When a battery pack slides home in a drone, its flat front stops 2 mm from the flange of the connector on the aircraft, and rain must be kept from the live blades and from the pack's 26.4 x 12.4 mm opening. From the connector's centre, its body measures 26 x 12 mm with 1 mm corners, the flange 41 x 16 mm, and screw heads 4.2 mm across sit 17 mm to each side. A sprung latch holds the pack home with only about 8.6 N, packs are changed several times a day, and 40,000 seals are needed a year.

The latch is weak, so the seal has to close at a low force. Closed-cell foam does; a solid rubber ring of the same width would push the pack back. A flat ring can be die cut from sheet. The sheet needs an adhesive back, which holds the ring on the flange when a pack is pulled out.

The opening matches the connector's body, 26 x 12 mm. Outside, the ring is 16 mm high like the flange. It is 29.6 mm long, which stops 0.1 mm short of the screw heads. The band is thus 1.8 to 2 mm wide and covers the 0.2 mm gap round the body in the pack's opening.

The foam is 3 mm thick and is squeezed to 2 mm, a third. Over about 155 mm² that should take an estimated 5 to 8 N. The margin to 8.6 N is small, so the foam's grade must be tested.

CAD program (build123d, mm):

```python
"""Inlet seal. Lies on an inlet's flange; the pack presses on it, which shuts in the blades and the pack's own opening"""

from math import copysign, radians, tan
from build123d import *

INLET_SEAL_T = 3
UP = (0, 0, 1)


def slope(angle):
    return tan(radians(angle))


def headings(corners):
    points = [Vector(c[0], c[1]) for c in corners]
    return points, [(b - a).normalized() for a, b in zip(points, points[1:] + points[:1])]


def moved_in(corners, inset):
    """The corners with all edges moved in, or each by its own amount."""
    insets = inset if isinstance(inset, list) else [inset] * len(corners)
    points, ways = headings(corners)
    moved = []
    for i, corner in enumerate(corners):
        turn = ways[i - 1].cross(ways[i]).Z
        point = points[i] + (ways[i] * insets[i - 1] - ways[i - 1] * insets[i]) / turn
        moved.append((point.X, point.Y, *(max(r - copysign(1, turn) * min(insets[i - 1], insets[i]), 0.3) for r in corner[2:])))
    return moved


def outline(corners, inset=0, z=0):
    """A face from corners (x, y, radius), anticlockwise."""
    corners = moved_in(corners, inset) if inset else corners
    points, ways = headings(corners)
    turns = []
    for i, corner in enumerate(corners):
        a, b, point = ways[i - 1], ways[i], points[i] + Vector(0, 0, z)
        run = corner[2] * slope(a.get_angle(b) / 2) if corner[2:] else 0
        turns.append((point - a * run, a, point + b * run))
    edges = []
    for i, (start, way, end) in enumerate(turns):
        if (start - turns[i - 1][2]).length > 1e-6:
            edges.append(Edge.make_line(turns[i - 1][2], start))
        if (end - start).length > 1e-6:
            edges.append(Edge.make_tangent_arc(start, way, end))
    return Face(Wire(edges))


def oblong(w, h, r=0, x=0, y=0):
    return [(x + s * w / 2, y + t * h / 2, r)[: 3 if r else 2] for s, t in ((1, -1), (1, 1), (-1, 1), (-1, -1))]


INLET_BODY = oblong(26, 12, 1)
INLET_SEAL = oblong(29.6, 16, 3)

with BuildPart() as p:
    extrude(outline(INLET_SEAL) - outline(INLET_BODY), INLET_SEAL_T, dir=UP)

result = p.part
```
